A sheet-metal funnel under a sheller's rollers hangs from a frame rail by two brackets, one on each side. This is the right-hand one.

The datum is an M6 bolt through the rail's upright front face, at the middle of its 38.1 mm height. Just in front of that face, the funnel's outer wall passes 8 mm inboard of the bolt, measured square to the wall, and leans outward at the top by 23° from upright. Along this lean the wall's rim is 23 mm below the bolt, and the wall goes on for another 54 mm.

The funnel itself is light. A hand pressing on its mouth, 150 mm behind the rail's front face, gives 100 N, shared by both brackets. Wet beans and hose water are all around. 300 a year.

The bracket must reach from the bolt down past the rail to the wall, and resist being bent away from the rail's face. The hand gives 50 × 150 = 7,500 Nmm. A flat 19 × 3.2 mm strip has a section modulus of 32 mm³ and would see 234 MPa, enough to yield stainless 304. An equal angle of 19.05 × 3.175 mm has 274 mm³ and sees 27 MPa.

So it is a length of stainless angle, laid along the wall's lean. One leg lies flat on the rail. Its free edge, 8 mm from the bolt, meets the funnel's wall and is welded there. The other leg stands forward on the outboard side, out of the weld's way, and leaves room for the nut.

The angle runs 9 mm above the bolt and 62 mm below it, which gives 39 mm of weld. It is cut square, with one 6.6 mm hole.

The part in OpenSCAD (millimetres):

```openscad
// Right funnel strap, from the bolt's axis at the rail's face: x runs up along the wall's lean, y inboard, z forward from the rail.

$fn = 96;

M6_CLEAR = 6.6;
STRAP_W = 19.05;
STRAP_T = 3.175;
STRAP_L = 62;
STRAP_END = 9;
STRAP_EDGE = 8;
eps = 0.01;

function strap_ends(way) = [
    min(way * STRAP_END, -way * STRAP_L),
    max(way * STRAP_END, -way * STRAP_L)
];

way = 1;

module strap(way) {
    ends = strap_ends(way);
    difference() {
        translate([ends[0], STRAP_EDGE - STRAP_W, 0])
            rotate([90, 0, 90])
                linear_extrude(ends[1] - ends[0])
                    polygon([
                        [0, 0],
                        [STRAP_W, 0],
                        [STRAP_W, STRAP_T],
                        [STRAP_T, STRAP_T],
                        [STRAP_T, STRAP_W],
                        [0, STRAP_W]
                    ]);
        translate([0, 0, -eps])
            cylinder(d = M6_CLEAR, h = STRAP_T + 2 * eps);
    }
}

strap(way);
```
